Stator sheet for an eight-pole servo motor, 384,000 a year; 128 make a 64 mm stack, which is handled as one piece before winding.

Inside it turns a rotor 73.8 mm across, with 0.6 mm of air all round and a field of 0.35 T in the gap, at up to 133 Hz. The winding has 12 coils, each spanning three of 24 equal slots, one coil side to a slot. A side is 72 turns of 0.75 mm wire, fed in from the bore, with a 0.25 mm liner and a closing strip.

An aluminium frame with a 116 H7 bore is shrunk on outside and must grip at 100 °C. Nothing may stand out beyond the rim. An M5 set screw at the top, in line with a slot, reaches in to radius 56 to fix the angle.

M400-50A at 0.5 mm suits 133 Hz, and 384,000 sheets a year justify a progressive die.

The bore is 75. Teeth have parallel sides 3.6 mm apart: each collects the flux of a 9.8 mm pitch, so it runs at 9.8 × 0.35 / 3.6 = 0.95 T, well below saturation. The slots between them have round bottoms and about 85 mm² for 32 mm² of copper plus insulation. Their 2.6 mm mouths let the wire through.

The yoke is 7.6 mm deep behind the slots once the rim is ground, and 5.5 mm at the keyway. The keyway is 5.3 wide with its floor at radius 56, for the set screw. Six round notches behind teeth take the weld seams that join the stack, so the beads stay below the rim. The welded stack is ground to 116.18: of that 0.18 mm of grip, the aluminium's growth at 100 °C takes 0.10. A sheet punched at 116.18 would leave nothing to grind, so the die cuts the rim at 116.5, which gives 0.16 mm a side.

The model, in FreeCAD:

```python
"""Lamination."""

import math
import FreeCAD as App
import Part
from FreeCAD import Vector

STATOR_D = 116
STATOR_SHRINK = 0.18  # the frame goes on at 150 C; at 100 C the widest H7 bore is still 0.04 tight, which holds 300 N m and 5 kN
STATOR_GRIND = 0.32  # on the punched rim's diameter; comes off once the stack is welded
STATOR_BORE = 75
SHEET = 0.5
KEYWAY_W, KEYWAY_FLOOR = 5.3, 56
SLOTS = 24
SLOT_ANGLE = 360 / SLOTS
TOOTH_W = 3.6
SLOT_MOUTH = 2.6
SLOT_FROM = 38.7
SLOT_CORNER = 0.3
SLOT_TO = 50.5
WELD_NOTCHES = 6
WELD_NOTCH_D = 3


def polar(radius, angle):
    return radius * math.cos(math.radians(angle)), radius * math.sin(math.radians(angle))


def ring_of(count, radius, angle=0):
    return [polar(radius, angle + k * 360 / count) for k in range(count)]


FLANK = math.radians(SLOT_ANGLE / 2)
SLOT_CENTRE = (SLOT_TO + TOOTH_W / 2) / (1 + math.sin(FLANK))  # of the slot's round bottom
SLOT_ROUND = SLOT_TO - SLOT_CENTRE


def half_slot(x):
    """Half the width between the flanks of a slot."""
    return x * math.tan(FLANK) - TOOTH_W / 2 / math.cos(FLANK)


def upright_edges(shape):
    return [e for e in shape.Edges if abs(e.CenterOfMass.z - SHEET / 2) < 1e-6]


def slot(start, corner):
    """A slot between parallel teeth, along +x from x = start, with a round bottom."""
    x, y, narrow = SLOT_CENTRE - SLOT_ROUND * math.sin(FLANK), SLOT_ROUND * math.cos(FLANK), half_slot(start)
    sides = Part.makePolygon([Vector(x, y, 0), Vector(start, narrow, 0), Vector(start, -narrow, 0), Vector(x, -y, 0)])
    bottom = Part.Arc(Vector(x, -y, 0), Vector(SLOT_TO, 0, 0), Vector(x, y, 0)).toShape()
    plan = Part.Face(Part.Wire(sides.Edges + [bottom]))
    body = plan.extrude(Vector(0, 0, SHEET))
    return body.makeFillet(corner, [e for e in upright_edges(body) if e.CenterOfMass.x < start + 1e-3])


def slot_punch():
    mouth = Part.makeBox(4, SLOT_MOUTH, SHEET, Vector(STATOR_BORE / 2 - 2, -SLOT_MOUTH / 2, 0))
    return slot(SLOT_FROM, SLOT_CORNER).fuse(mouth).removeSplitter()


WELD_PLACES = ring_of(WELD_NOTCHES, (STATOR_D + 1) / 2, SLOT_ANGLE / 2)


def keyway_punch():
    punch = Part.makeBox(KEYWAY_W, 3, SHEET, Vector(-KEYWAY_W / 2, KEYWAY_FLOOR, 0))
    return punch.makeFillet(0.3, upright_edges(punch))


lamination = Part.makeCylinder((STATOR_D + STATOR_SHRINK + STATOR_GRIND) / 2, SHEET)
lamination = lamination.cut(Part.makeCylinder(STATOR_BORE / 2, SHEET))
punch = slot_punch()
cuts = [punch.rotated(Vector(0, 0, 0), Vector(0, 0, 1), k * SLOT_ANGLE) for k in range(SLOTS)]
# the weld beads lie below the rim
cuts += [Part.makeCylinder(WELD_NOTCH_D / 2, SHEET, Vector(x, y, 0)) for x, y in WELD_PLACES]
cuts.append(keyway_punch())
lamination = lamination.cut(cuts).removeSplitter()

result = lamination
Part.show(result)
```
